A child connects the battery leads of a toy robot to its motor by trapping each bare wire end in a brass eyelet. This part does the trapping.
- Eyelet: bore 3.4 mm, 6.4 mm deep, outer flange 6.5 mm across. Two eyelets sit 11 mm apart, centre to centre, each with its own part.
- Wire: 0.14 mm² bare strands, 1.2 mm over the insulation. It may lie anywhere round the bore.
- The strands must be pressed on the brass and carry 0.3 A, or 1 A for a moment.
- Fingers alone push it in and pull it out, with about 25 N at most, many times over.
- Needed: 100,000 a year.

Strands of 0.14 mm² are far thicker than any sensible press fit, so the part itself has to give way round them. I mould it in TPE of Shore 90 A as a hollow bung.

The stem is 3.55 mm across in the 3.4 mm bore and 5.5 mm long. A blind hole of 1.8 mm leaves a wall of about 0.9 mm, which yields wherever the wire lies and presses it on the brass. The last 1.5 mm tapers to 2.95 mm, so it starts easily beside the wire. I expect about 20 N in and out; this is to be tested.

The knob is 8 mm across over a 5 mm waist, so fingertips can pull from behind it. That leaves 3 mm between the two knobs. The mould parts at the knob's widest line.

The part in build123d (millimetres):

```python
"""Terminal cap. A soft, hollow bung. The bare end of a lead sinks into its stem wherever it lies, and is pressed on the eyelet's bore."""

from build123d import *

WALL = 1.5  # the hole runs on this far above the stem, and the knob's top lies this far above its widest line
EYELET_BORE = 3.4
CAP_D, CAP_WAIST_D, CAP_H = 8, 5, 5  # a knob for finger and thumb
CAP_STEM_L, CAP_NOSE_L, CAP_BORE, CAP_SQUEEZE = 5.5, 1.5, 1.8, 0.15  # Shore 90 A: it goes in and out with about 20 N

r, tip, knob = (EYELET_BORE + CAP_SQUEEZE) / 2, -CAP_STEM_L, CAP_H - WALL
with BuildPart() as part:
    with BuildSketch(Plane.XZ):
        Polygon(
            (0, CAP_H), (0, WALL), (CAP_BORE / 2 - 0.1, WALL), (CAP_BORE / 2, tip), (r - 0.3, tip), (r, tip + CAP_NOSE_L), (r, 0),
            (CAP_WAIST_D / 2, 0), (CAP_WAIST_D / 2 + 0.1, knob - 1), (CAP_D / 2, knob), (CAP_D / 2 - 0.1, CAP_H - 0.4), (CAP_D / 2 - 0.5, CAP_H),
            align=None,
        )
    revolve(axis=Axis.Z)

result = part.part
```
